Three dye bottles ride round on this disc, each with a valve hanging below it.

Datum: the turning axis.
- Bottles are 62 mm across, at 38.1 mm radius and 120 degrees apart. They must not slide when the disc starts or stops.
- Under each bottle's centre a hollow screw passes through. Its shank is 14.3 mm and its 17 mm hexagon head rests on the upper side. It needs exactly 5 mm of material between head and valve.
- The valve's top is 20 mm square. It must not turn about the screw.
- A spindle disc, 38 mm across, lies against the underside. It has M3 threads at 15 mm radius, in line with the bottles. Washers are 9 x 0.8 mm and heads 1.65 mm high; they must not lift the bottles.
- A 7.95 mm shaft rises through the centre.
- A magnet, 6 x 3 mm, faces down at 71 mm radius, opposite one bottle.
- The door passes 78 mm from the axis. A fixed deck lies 1 mm below.

Loads: 12 N of bottles and 0.4 N m. 100 a year.

The disc is milled from acrylic sheet on both faces, because the 5 mm under each bottle has to be exact. It is 152.4 mm across, 1.8 mm clear of the door.

Its 12.7 mm thickness is made up of three layers. Pockets 63.5 mm wide and 6.35 mm deep hold the bottles with 0.75 mm of play at each side. Then come the 5 mm floor and a 1.35 mm seat in the underside. Neighbouring pockets leave a web of 2.5 mm.

Each seat is 20.4 mm wide along the radius, so its straight sides keep the 20 mm valve from turning. Across the radius it is 27 mm long. Its 3.5 mm corner radii thus begin where the valve's square corners end.

The spindle's screws go through 3.4 mm holes, with washers and heads in recesses 2.6 mm deep. The stack is 2.45 mm high, so the bottles stand flat over it. Nothing is threaded in the acrylic.

The part in CadQuery (millimetres):

```python
"""Carrier."""

import cadquery as cq

CARRIER_D = 152.4
CARRIER_T = 12.7
POCKET_D, POCKET_DEPTH, PORT_R, STATIONS = 63.5, 6.35, 38.1, 3
PORT_D, CENTRE_HOLE = 14.5, 8.2
KEYWAY_W, KEYWAY_L, KEYWAY_R, PORT_FLOOR = 20.4, 27, 3.5, 5  # a shallow seat under each port keeps its valve from turning
HUB_BORE_D, HUB_BORE_DEPTH = 9.5, 2.6  # the screws' heads lie sunk under the bottles
HOME_R = 71  # magnet opposite the red bottle
HUB_SCREW_R = 15
M3_CLEAR = 3.4
MAGNET_H = 3
MAGNET_HOLE = 6.3

carrier = (
    cq.Workplane("XY")
    .circle(CARRIER_D / 2)
    .extrude(CARRIER_T)
    .faces(">Z")
    .workplane(origin=(0, 0, 0))
    .hole(CENTRE_HOLE)
    .faces(">Z")
    .workplane(origin=(0, 0, 0))
    .polarArray(PORT_R, 0, 360, STATIONS)
    .cboreHole(PORT_D, POCKET_D, POCKET_DEPTH)
    .faces(">Z")
    .workplane(offset=-POCKET_DEPTH, origin=(0, 0, 0))
    .polarArray(HUB_SCREW_R, 0, 360, STATIONS)
    .cboreHole(M3_CLEAR, HUB_BORE_D, HUB_BORE_DEPTH)
)

keyways = (
    cq.Workplane("XY")
    .polarArray(PORT_R, 0, 360, STATIONS)
    .rect(KEYWAY_W, KEYWAY_L)
    .extrude(CARRIER_T - POCKET_DEPTH - PORT_FLOOR)
    .edges("|Z")
    .fillet(KEYWAY_R)
)
magnet = cq.Workplane("XY").center(-HOME_R, 0).circle(MAGNET_HOLE / 2).extrude(MAGNET_H)

result = carrier.cut(keyways).cut(magnet)
```
